Electronics in the nose of a cargo drone need a removable cover against rain and dust. Heights are from the frame's middle, distances forward from the craft's centre. The cover stands on a floor plate at -30 mm, held from below by M3 screws 163 mm to each side at 303 mm forward and 104 mm to each side at 390 mm; foam under its edge is to be squeezed to 4 mm. A deck with its top at +33 mm reaches to 286 mm forward, and the body is 344 mm wide. A flight controller rises to +65 mm between 182 and 238 mm forward. Its 4 mm lead to the generator runs back at +46 mm, 100 mm to the left as seen looking forward, and the generator's front is at 160 mm forward. At the front, a plate centred at 397.5 mm, 82 mm wide and 9 mm thick, with its top at +51 mm and 16 mm corners, closes the cover round the arm. Fifty are made a year.

At fifty a year a shell this large has to be made without a mould. I sinter it in PA12, lying on its side, then fill and paint it.

The wall is about 2 mm, and grows to 2.9 mm on the slopes at the front. Sloping facets and a raised ridge stiffen it, and the ridge's top at +136 mm leaves room for plugs and leads over the flight controller. The shell runs from 178 to 402 mm forward. Left open, its rear end misses the need: it is as wide as the body, and the flight controller starts only 4 mm inside it, so rain and dust from behind reach it. A 2 mm wall therefore closes that end, from 178 to 180 mm forward and down to +33.5 mm. It stands 2 mm clear of the flight controller and 18 mm clear of the generator. A slot 6 mm wide at x = -100 mm, open below and reaching up to +49 mm, lets the cover drop over the generator's lead, with 1 mm to spare at each side and above. Under the lead the slot stays open for 10.5 mm, so a little spray and dust can still get in there.

Behind 288 mm the sides are cut off just above the deck, at +33.5 mm, so the cover passes over it. Ahead of that the skirt goes down to -26 mm. The front opening follows the closing plate with a 0.4 mm gap.

Four bosses hold melted-in M3 inserts. Each ends in an 8 mm standoff, 4 mm high, which meets the floor and sets the foam's squeeze however hard the screw is tightened.

CAD program (FreeCAD, mm):

```python
"""Front canopy."""

import math

import FreeCAD as App
import Part
from FreeCAD import Vector

SIDES = (1, -1)
FRAME_H = 60
HALF_H = FRAME_H / 2
BODY_X, FRAME_END = 172, 286
DECK_T = 3
DECK_Z = HALF_H + DECK_T
SHELL_T = 2
STANDOFF_D = 8
STANDOFF_H = 4
SKIRT_Z, SKIRT_Y = -HALF_H + STANDOFF_H, FRAME_END + 2
NOSE_ROWS = [(178, 172, 64, 82, 101, 58, 39, 136), (294, 172, 66, 82, 101, 58, 39, 136), (301, 172, 65, 82, 100, 58, 39, 135),
             (308, 170, 64, 81, 98, 58, 39, 132), (378, 138, 47, 74, 62, 57, 41, 92), (391, 125, 44, 72, 55, 57, 41, 84), (398, 106, 42, 70, 51, 57, 41, 80)]
NOSE_END, NOSE_FRAME = 402, (100, 100)
SLOT_X, SLOT_W, SLOT_TOP = -100, 6, 49  # in the rear wall, for the generator's lead
TAIL_Y = (228, 384)
GLAND_W = 82
GLAND_T = 9
GLAND_TOP = 51
GLAND_R = 16
GLAND_Y = {"nose": NOSE_END - GLAND_T / 2, "tail": TAIL_Y[1] + 2 - GLAND_T / 2}
CANOPY_SCREWS = {"nose": [(163, 303), (104, 390)], "tail": [(164, 303), (112, 376)]}
INSERT_D = 4


def polygon(points, y, radius):
    """A wire through these (x, z) corners at y, those above z = 0 rounded by radius."""
    corners = [Vector(x, y, z) for x, z in points]
    bends = []
    for k, corner in enumerate(corners):
        if corner.z <= 0:
            bends.append((corner, None, corner))
            continue
        back = (corners[k - 1] - corner).normalize()
        ahead = (corners[(k + 1) % len(corners)] - corner).normalize()
        half_angle = back.getAngle(ahead) / 2
        reach = radius / math.tan(half_angle)
        middle = corner + (back + ahead).normalize() * (radius / math.sin(half_angle) - radius)
        bends.append((corner + back * reach, middle, corner + ahead * reach))
    edges = []
    for k, (start, middle, end) in enumerate(bends):
        if middle is not None:
            edges.append(Part.Arc(start, middle, end).toShape())
        edges.append(Part.LineSegment(end, bends[(k + 1) % len(bends)][0]).toShape())
    return Part.Wire(edges)


def both_sides(half):
    """An outline from its half at +x."""
    return [*half, *((-x, y) for x, y in reversed(half))]


def mirrored(holes):
    return [(s * x, *rest) for s in SIDES for x, *rest in holes]


def nose_section(row, wall):
    y, half, side, shoulder_x, shoulder_z, foot, top, ridge = row
    corners = [(half - wall, SKIRT_Z - wall), (half - wall, side - 0.8 * wall), (shoulder_x - 0.2 * wall, shoulder_z - 1.1 * wall),
               (foot - 0.6 * wall, shoulder_z + 1 - 1.1 * wall), (top - 0.6 * wall, ridge - 1.1 * wall)]
    return polygon(both_sides(corners), y, 11 - wall)


def gland_outline(gap, y):
    half_w = GLAND_W / 2 + gap
    return polygon(both_sides([(half_w, -HALF_H - gap), (half_w, GLAND_TOP + gap)]), y, GLAND_R + gap)


def finished_canopy(shell, end):
    """Cuts a shell to pass over the deck and the gland, and adds the bosses for its inserts."""
    deck = Part.makeBox(3 * BODY_X, SKIRT_Y, 2 * FRAME_H, Vector(-1.5 * BODY_X, 0, DECK_Z + 0.5 - 2 * FRAME_H))
    gland = Part.Face(gland_outline(0.4, GLAND_Y[end] - GLAND_T)).extrude(Vector(0, 2 * GLAND_T, 0))
    canopy = shell.cut(deck).cut(gland)
    bosses, inserts = [], []
    for x, y in mirrored(CANOPY_SCREWS[end]):
        bosses.append(Part.makeCylinder(7, 8, Vector(x, y, SKIRT_Z)))
        bosses.append(Part.makeCylinder(STANDOFF_D / 2, STANDOFF_H, Vector(x, y, SKIRT_Z - STANDOFF_H)))
        inserts.append(Part.makeCylinder(INSERT_D / 2, 2 * STANDOFF_H, Vector(x, y, SKIRT_Z - STANDOFF_H)))
    return canopy.fuse(bosses).cut(inserts).removeSplitter()


inside = [(y + (SHELL_T if k == 0 else -SHELL_T if k > 3 else 0), *rest) for k, (y, *rest) in enumerate(NOSE_ROWS)]  # starts in front of the rear wall
shell = Part.makeLoft([nose_section(row, 0) for row in NOSE_ROWS], True, True)
frame_w, frame_h = NOSE_FRAME
frame = polygon(both_sides([(frame_w / 2, SKIRT_Z), (frame_w / 2, SKIRT_Z + frame_h)]), NOSE_END, GLAND_R)
shell = shell.fuse(Part.Face(frame).extrude(Vector(0, -(NOSE_END - NOSE_ROWS[-1][0] + 1), 0)))
shell = shell.cut(Part.makeLoft([nose_section(row, SHELL_T) for row in inside], True, True))
slot = Part.makeBox(SLOT_W, 3 * SHELL_T, FRAME_H,
                    Vector(SLOT_X - SLOT_W / 2, NOSE_ROWS[0][0] - 1.5 * SHELL_T, SLOT_TOP - FRAME_H))
shell = shell.cut(slot)

result = finished_canopy(shell, "nose")
Part.show(result)
```
